The root of a drone's arm joins a 20 mm carbon tube, 1 mm in wall, to a folding hinge. The datum is the hinge's 3.96 mm pin: the tube's axis runs 2.5 mm above it, the tube starts 9 mm out, with a level 3 mm cross hole 24.5 mm out. The hinge's cheeks stand 20 mm apart, and their stop faces meet the socket 6 mm outboard of the pin. With the arm raised 5°, a 3.96 mm lock bar must wedge it there, 10 mm inboard and 7 mm above the pin; the flats under the bar lie 1.3 mm off its axis and slope 10° to its level travel. Two 2.5 mm safety holes through the cheeks, one 1 mm inboard and 9.5 mm above the pin, the other 10 mm inboard and 0.5 mm below it, must then run on through the socket. Pulled back, the bar is 15.5 mm inboard and the arm must fold 90° past it. Three motor leads with 3.5 mm plugs pass through. Thrust is 20 N, 278 mm out. We need 1,800 a year.

The stop, the wedge and the tube's seat must agree closely, so I mill all of them in one piece of 6061-T6.

Two lugs, 5.3 mm thick and 19.8 mm over their outsides, fill the hinge with 0.1 mm each side. Their ends are a cam of 13.8 mm radius. The pulled bar passes 1.2 mm clear of it, and the released bar rides on it. A notch holds the land, sloped 10° to the bar's travel when the arm is raised, so the whole flat bears.

A 29 mm flange meets the stops. Its slot, 16 × 8 mm with chamfered edges, passes the leads between the lugs.

The barrel is 23 mm over a 20.05 mm bore and holds 32 mm of tube. A 1 mm slit and two M2.5 screws close it, and a 2.5 mm pin through tube and barrel limits rotation if they slip. The slit is sawn last, because an open barrel would spring during boring.

The model, in FreeCAD:

```python
"""Hinge socket."""

import FreeCAD as App
import Part
from FreeCAD import Vector
from math import cos, radians, sin, sqrt, tan

M25, M25_CLEAR = 2.5, 2.9
SLIT = 1                    # of the barrel's clamp
EAR_T = 8                   # over both ears of the clamp
DIHEDRAL = 5
CHEEK_EDGE = 0.5
CHEEK_R = 3
PIN_D = 4
SAFETY_HOLES, SAFETY_D = ((-1, 9.5), (-10, -0.5)), 2.5
LOCK_Z, SLOT_X, SLOT_W = 7, (-28.5, -8), PIN_D
LOCK_SEATED = -10
SOLE = 1.3
CAM_R, LIP_R = 13.8, 0.3
WEDGE = 10                  # slope of the bar's flats and the lugs' lands to the bar's travel; it runs dry and locks itself
AXIS_UP = 2.5               # tube axis over the pivot
FLANGE_X, FLANGE_T, FLANGE_D, FLANGE_BLEND = 6, 2.5, 29, 1
BARREL_D, BARREL_END = 23, 41
LUG_IN, LUG_OUT, LUG_TOP, LUG_LIP, LUG_LIP_R = 4.6, 9.9, 13.5, -8.5, 0.8
LUG_NOTCH_W, LUG_RELIEF_R, LUG_RELIEF_ANGLE, LUG_RELIEF_Z = 5.2, 2.6, 40, -0.4
LAND_RUN = SLOT_X[1] + SLOT_W / 2 - LOCK_SEATED  # past the seated bar's axis
LEAD_SLOT_L, LEAD_SLOT_W, LEAD_EDGE = 16, 8, 0.4  # way for the motor leads
SOCKET_EAR_OUT, SOCKET_EAR_X, SOCKET_EAR_R = 18.5, (16, 21), 4.2
SOCKET_SCREW_X, SOCKET_SCREW_OUT, SOCKET_SPOT_D = (27.5, 36.5), 15.3, 5
SLIT_SAW_D, SLIT_SAW_X, SLIT_SAW_OUT = 40, 27, 29
TUBE_D = 20
TUBE_X = 9
TUBE_PLAY = 0.05
CROSS_PIN_D = 2.5
SOCKET_PIN_X = 24.5
X, Y = Vector(1, 0, 0), Vector(0, 1, 0)


def turned(point, angle):
    """A point of a plane, turned about the origin."""
    c, s = cos(radians(angle)), sin(radians(angle))
    return point[0] * c - point[1] * s, point[0] * s + point[1] * c


def across(x, y=0, z=0):
    """A point given from the tube's axis."""
    return Vector(x, y, AXIS_UP + z)


def arc(start, end, centre):
    """The shorter arc between two points about a centre."""
    middle = (start + end) * 0.5 - centre
    middle.normalize()
    return Part.Arc(start, centre + middle * (start - centre).Length, end)


def face(curves):
    """The face within a closed run of curves."""
    return Part.Face(Part.Wire([c.toShape() for c in curves]))


LUG_HOLES = [turned(p, -DIHEDRAL) for p in SAFETY_HOLES]


def lug_outline():
    """The cam that the lock bar rides on, and the notch on whose sloping land it wedges the arm against its stop."""
    def at(point, angle=0):
        x, z = turned(point, angle)
        return Vector(x, LUG_IN, z)

    pivot = at((0, 0))
    slope = WEDGE - DIHEDRAL
    along, over = turned((LOCK_SEATED, LOCK_Z), -WEDGE)
    land = over - SOLE
    notch_x = along + LAND_RUN
    notch_low = at((notch_x, land), slope)
    notch_end = at((notch_x + LUG_NOTCH_W / 2, land + LUG_NOTCH_W / 2), slope)
    notch_high = at((notch_x, land + LUG_NOTCH_W), slope)

    # rounded lip between the land and the cam
    lip_x = -sqrt((CAM_R - LIP_R) ** 2 - (land - LIP_R) ** 2)
    lip_centre = at((lip_x, land - LIP_R), slope)
    lip_land = at((lip_x, land), slope)
    lip_cam = pivot + (lip_centre - pivot) * (CAM_R / (CAM_R - LIP_R))

    # rounded foot between the cam and the relief
    wall = turned((FLANGE_X, LUG_RELIEF_Z), LUG_RELIEF_ANGLE)[0]
    foot_z = -sqrt((CAM_R - CHEEK_R) ** 2 - (wall - CHEEK_R) ** 2)
    foot_centre = at((wall - CHEEK_R, foot_z), -LUG_RELIEF_ANGLE)
    foot_wall = at((wall, foot_z), -LUG_RELIEF_ANGLE)
    foot_cam = pivot + (foot_centre - pivot) * (CAM_R / (CAM_R - CHEEK_R))

    # relief, rounded into the flange
    relief_z = LUG_RELIEF_Z - LUG_RELIEF_R / tan(radians(LUG_RELIEF_ANGLE / 2))
    relief_centre = at((FLANGE_X - LUG_RELIEF_R, relief_z))
    relief_wall = relief_centre + Vector(-cos(radians(LUG_RELIEF_ANGLE)), 0, sin(radians(LUG_RELIEF_ANGLE))) * LUG_RELIEF_R
    relief_end = at((FLANGE_X, relief_z))

    top = at((FLANGE_X, LUG_TOP))
    corner_top = at((LUG_LIP + LUG_LIP_R, LUG_TOP))
    corner_side = at((LUG_LIP, LUG_TOP - LUG_LIP_R))
    corner_centre = at((LUG_LIP + LUG_LIP_R, LUG_TOP - LUG_LIP_R))
    corner_low = at((LUG_LIP, notch_high.z + (LUG_LIP - notch_high.x) * tan(radians(slope))))
    return face([
        Part.LineSegment(relief_end, top),
        Part.LineSegment(top, corner_top),
        arc(corner_top, corner_side, corner_centre),
        Part.LineSegment(corner_side, corner_low),
        Part.LineSegment(corner_low, notch_high),
        Part.Arc(notch_high, notch_end, notch_low),
        Part.LineSegment(notch_low, lip_land),
        arc(lip_land, lip_cam, lip_centre),
        arc(lip_cam, foot_cam, pivot),
        arc(foot_cam, foot_wall, foot_centre),
        Part.LineSegment(foot_wall, relief_wall),
        arc(relief_wall, relief_end, relief_centre),
    ])


def barrel_outline(x):
    """The barrel with its clamp ears, about the tube's axis."""
    r, side = BARREL_D / 2, EAR_T / 2
    out = side + SOCKET_EAR_R
    down = -sqrt((r + SOCKET_EAR_R) ** 2 - out ** 2)
    k = r / (r + SOCKET_EAR_R)
    round_right, round_left = across(x, out * k, down * k), across(x, -out * k, down * k)
    ear_right, ear_left = across(x, side, down), across(x, -side, down)
    low_right, low_left = across(x, side, -SOCKET_EAR_OUT), across(x, -side, -SOCKET_EAR_OUT)
    return face([
        Part.Arc(round_right, across(x, 0, r), round_left),
        arc(round_left, ear_left, across(x, -out, down)),
        Part.LineSegment(ear_left, low_left),
        Part.LineSegment(low_left, low_right),
        Part.LineSegment(low_right, ear_right),
        arc(ear_right, round_right, across(x, out, down)),
    ])


def ear_relief():
    """What is cut from the ears between the flange and the first screw."""
    root, low = AXIS_UP - BARREL_D / 2, AXIS_UP - SOCKET_EAR_OUT
    points = [(FLANGE_X + FLANGE_T, root), (FLANGE_X + FLANGE_T, 2 * low - root),
              (2 * SOCKET_EAR_X[1] - SOCKET_EAR_X[0], 2 * low - root), (SOCKET_EAR_X[0], root)]
    outline = Part.makePolygon([Vector(x, -BARREL_D, z) for x, z in points + points[:1]])
    relief = Part.Face(outline).extrude(Y * (2 * BARREL_D))
    edges = [e for e in relief.Edges
             if abs(e.CenterOfMass.y) < 1e-6 and abs(e.CenterOfMass.z - root) < 1e-6]
    return relief.makeFillet(LUG_RELIEF_R, edges)


screws = [(x, AXIS_UP - SOCKET_SCREW_OUT) for x in SOCKET_SCREW_X]
back = FLANGE_X + FLANGE_T

# flange and barrel
socket = Part.makeCylinder(FLANGE_D, FLANGE_T, across(FLANGE_X), X)
socket = socket.fuse(barrel_outline(back).extrude(X * (BARREL_END - back))).removeSplitter()
root_edges = [e for e in socket.Edges
              if abs(e.CenterOfMass.x - back) < 1e-6 and e.BoundBox.YLength < FLANGE_D]
socket = socket.makeFillet(FLANGE_BLEND, root_edges)
socket = socket.cut(ear_relief())
rim = Part.makeCylinder(2 * FLANGE_D, FLANGE_T, across(FLANGE_X), X)
rim = rim.cut(Part.makeCylinder(FLANGE_D / 2, FLANGE_T, across(FLANGE_X), X))
socket = socket.cut(rim).removeSplitter()

# seat of the tube
mouth_r = TUBE_D / 2 + CHEEK_EDGE
socket = socket.cut(Part.makeCylinder((TUBE_D + TUBE_PLAY) / 2, BARREL_END - TUBE_X, across(BARREL_END), -X))
socket = socket.cut(Part.makeCone(mouth_r, 0, mouth_r, across(BARREL_END), -X))

# way for the motor leads
w, h = LEAD_SLOT_W / 2, (LEAD_SLOT_L - LEAD_SLOT_W) / 2
lead_slot = face([
    Part.LineSegment(across(FLANGE_X, w, -h), across(FLANGE_X, w, h)),
    Part.Arc(across(FLANGE_X, w, h), across(FLANGE_X, 0, h + w), across(FLANGE_X, -w, h)),
    Part.LineSegment(across(FLANGE_X, -w, h), across(FLANGE_X, -w, -h)),
    Part.Arc(across(FLANGE_X, -w, -h), across(FLANGE_X, 0, -h - w), across(FLANGE_X, w, -h)),
])
socket = socket.cut(lead_slot.extrude(X * TUBE_X)).removeSplitter()
lead_edges = [e for e in socket.Edges
              if min(abs(e.CenterOfMass.x - FLANGE_X), abs(e.CenterOfMass.x - TUBE_X)) < 1e-6
              and e.BoundBox.YLength < TUBE_D / 2]
socket = socket.makeChamfer(LEAD_EDGE, lead_edges)

# lugs
lug = lug_outline().extrude(Y * (LUG_OUT - LUG_IN))
lug = lug.cut(Part.makeCylinder(PIN_D / 2, 2 * LUG_OUT, Vector(0, 0, 0), Y))
for x, z in LUG_HOLES:
    lug = lug.cut(Part.makeCylinder(SAFETY_D / 2, 2 * LUG_OUT, Vector(x, 0, z), Y))
socket = socket.fuse([lug, lug.mirror(Vector(0, 0, 0), Y)]).removeSplitter()

# the slit runs out in the saw's arc
saw_r, saw_z = SLIT_SAW_D / 2, AXIS_UP - SLIT_SAW_OUT
saw_start = Vector(SLIT_SAW_X - saw_r, -SLIT / 2, saw_z)
saw_top = Vector(SLIT_SAW_X, -SLIT / 2, saw_z + saw_r)
saw_out = Vector(BARREL_END + saw_r, -SLIT / 2, saw_z + saw_r)
saw_end = Vector(BARREL_END + saw_r, -SLIT / 2, saw_z)
slit = face([
    arc(saw_start, saw_top, Vector(SLIT_SAW_X, -SLIT / 2, saw_z)),
    Part.LineSegment(saw_top, saw_out),
    Part.LineSegment(saw_out, saw_end),
    Part.LineSegment(saw_end, saw_start),
])
socket = socket.cut(slit.extrude(Y * SLIT))

# cross pin and clamp screws
socket = socket.cut(Part.makeCylinder(CROSS_PIN_D / 2, 2 * BARREL_D, Vector(SOCKET_PIN_X, -BARREL_D, AXIS_UP), Y))
for x, z in screws:
    socket = socket.cut(Part.makeCylinder(M25 / 2, 2 * BARREL_D, Vector(x, -BARREL_D, z), Y))
    socket = socket.cut(Part.makeCylinder(M25_CLEAR / 2, EAR_T, Vector(x, 0, z), -Y))
    socket = socket.cut(Part.makeCylinder(SOCKET_SPOT_D / 2, EAR_T, Vector(x, -EAR_T / 2, z), -Y))

result = socket.removeSplitter()
Part.show(result)
```
